The blasting head of a tank crawler hangs from the body at four points, and its height is reset by hand for each tank's curvature. At each point a part joins the head's deck to an upright body wall. Taking the corner where wall and deck meet as datum, a 16 mm clamp bolt with a 50 mm washer stands in the wall 52 mm up, and the deck has two M6 threads 35 mm out from the wall, 14 mm to each side of the bolt's line. From there the head must move 15 mm up and 10 mm down. Vacuum pulls the head toward the tank with 2,700 N, shared by the four. Expect spray and grit, and 160 pieces a year.

An angle with a slot gives the adjustment with one bolt to loosen. It is cut from 5 mm S235, bent once and painted. Steel suits a part that is squeezed under a large bolt again and again.

The slot is 17.5 mm wide and 41 mm long: 25 mm of travel plus the 16 mm bolt. Its ends are therefore the stops at +15 and -10 mm. The upright is 82 mm high, which leaves 12 mm above the slot, and the piece is 50 mm wide to match the washer.

Each bracket takes 675 N at the deck screws, 32.5 mm from the upright's middle, or 22 N m. With the head at its lowest, the washer leaves the slot's foot uncovered. The 32.5 mm of steel beside it then sees at most 162 MPa, against a yield of 235.

The part in FreeCAD (millimetres):

```python
"""Head bracket. Its back lies on the wall at y = 0, its foot on the head plate."""

from math import sqrt

import FreeCAD as App
import Part
from FreeCAD import Vector

SIDES = (-1, 1)  # left and right
CLEARANCE = {3: 3.2, 4: 4.5, 5: 5.5, 6: 6.6, 8: 9, 10: 11, 16: 17.5}  # ISO 273 medium, but fine for M3
PLATE = 10
HEAD_Z = 100
DECK_Z = HEAD_Z + PLATE
BRACKET_W, BRACKET_T, BRACKET_FOOT, BRACKET_H, BRACKET_SCREW = 50, 5, 48, 82, (14, 35)
CLAMP_Z = 162
CLAMP_D = 16
HEAD_TRAVEL = (-10, 15)


def folded(x, foot, height, thickness):
    """Edge view of an angled sheet, bent at an inside radius of one thickness."""
    t = thickness
    bend = 2 * t  # outside radius, and the y and z of its centre
    outer = bend - bend * sqrt(0.5)
    inner = bend - t * sqrt(0.5)
    edges = [
        Part.LineSegment(Vector(x, foot, 0), Vector(x, foot, t)),
        Part.LineSegment(Vector(x, foot, t), Vector(x, bend, t)),
        Part.Arc(Vector(x, bend, t), Vector(x, inner, inner), Vector(x, t, bend)),
        Part.LineSegment(Vector(x, t, bend), Vector(x, t, height)),
        Part.LineSegment(Vector(x, t, height), Vector(x, 0, height)),
        Part.LineSegment(Vector(x, 0, height), Vector(x, 0, bend)),
        Part.Arc(Vector(x, 0, bend), Vector(x, outer, outer), Vector(x, bend, 0)),
        Part.LineSegment(Vector(x, bend, 0), Vector(x, foot, 0)),
    ]
    return Part.Face(Part.Wire([edge.toShape() for edge in edges]))


SLOT_Z, SLOT_LENGTH, SLOT_W = CLAMP_Z - DECK_Z - sum(HEAD_TRAVEL) / 2, HEAD_TRAVEL[1] - HEAD_TRAVEL[0] + CLAMP_D, CLEARANCE[CLAMP_D]

bracket = folded(-BRACKET_W / 2, BRACKET_FOOT, BRACKET_H, BRACKET_T).extrude(Vector(BRACKET_W, 0, 0))

r = SLOT_W / 2
low = SLOT_Z - SLOT_LENGTH / 2
high = SLOT_Z + SLOT_LENGTH / 2
slot = Part.Wire([
    Part.LineSegment(Vector(r, 0, low + r), Vector(r, 0, high - r)).toShape(),
    Part.Arc(Vector(r, 0, high - r), Vector(0, 0, high), Vector(-r, 0, high - r)).toShape(),
    Part.LineSegment(Vector(-r, 0, high - r), Vector(-r, 0, low + r)).toShape(),
    Part.Arc(Vector(-r, 0, low + r), Vector(0, 0, low), Vector(r, 0, low + r)).toShape(),
])
bracket = bracket.cut(Part.Face(slot).extrude(Vector(0, BRACKET_T, 0)))

for side in SIDES:
    at = Vector(side * BRACKET_SCREW[0], BRACKET_SCREW[1], 0)
    bracket = bracket.cut(Part.makeCylinder(CLEARANCE[6] / 2, BRACKET_T, at))

result = bracket
Part.show(result)
```
